This part closes the top of a small steam generator and carries everything that screws into it. The generator's body is an upright tube, 139.7 mm outside with a 3 mm wall, and the joint is permanent.

On the axis hangs an immersion heater with a G1 thread and a hexagon of 41 mm across flats. Its heated body is 26 mm across. Round it go six fittings with G1/4 male threads, 10 mm long: level probe, safety valve, pressure switch, vacuum breaker, pressure sensor and steam outlet. They are up to 26 mm across and must be reached with a spanner. The steam outlet has a fixed place, 48 mm from the axis, straight toward the front. The others may stand anywhere.

The safety valve opens at 4 bar, when the steam is at about 152 °C. Plan for 300 a year.

Seven threads in a flat lid call for plate, not a dished end: the part is a 316 disc, 139.7 mm across and 10 mm thick, laser-cut and then tapped. It has the tube's outside diameter, so the two edges meet flush for the weld.

The threads set the thickness. Ten millimetres takes the whole length of the G1/4 threads and gives the heater's G1 thread 10 / 2.309 = 4.3 turns. Pressure asks for less: a plain disc would see 1.24 × 0.4 × (66.9 / 10)² = 22 MPa, and the edge of the heater's hole about twice that.

The steam outlet's place gives the circle for all six small ports: 48 mm from the axis, at steps of 60°, with one port straight to the front. On it a 26 mm fitting stays 11 mm clear of the corners of the heater's hexagon, and 25 mm of metal remains between the heater's hole and each port.

CAD program (build123d, mm):

```python
"""Generator top."""

from math import cos, radians, sin
from build123d import *

G14 = 13.16
G1 = 33.25
GEN_D = 139.7
GEN_PORT = 48
GEN_TOP_T = 10
GEN_TOP_PORTS = dict(level=30, relief=90, limit=150, breaker=210, steam=270, boiler=330)
Z = Vector(0, 0, 1)
UP = (Align.CENTER, Align.CENTER, Align.MIN)
CUT = Mode.SUBTRACT


def polar(r, angle, z=0):
    return Vector(r * cos(radians(angle)), r * sin(radians(angle)), z)


def facing(at, way, x=None):
    """A place whose z axis points that way."""
    return Location(Plane(at, x_dir=x, z_dir=way))


def bore(d, *places, along=Z, length=30):
    """Cuts holes that are centred on the places."""
    with Locations(*[facing(Vector(p), along) for p in places]):
        Cylinder(d / 2, length, mode=CUT)


with BuildPart() as p:
    Cylinder(GEN_D / 2, GEN_TOP_T, align=UP)
    bore(G1, (0, 0))
    bore(G14, *[polar(GEN_PORT, angle) for angle in GEN_TOP_PORTS.values()])

result = p.part
```
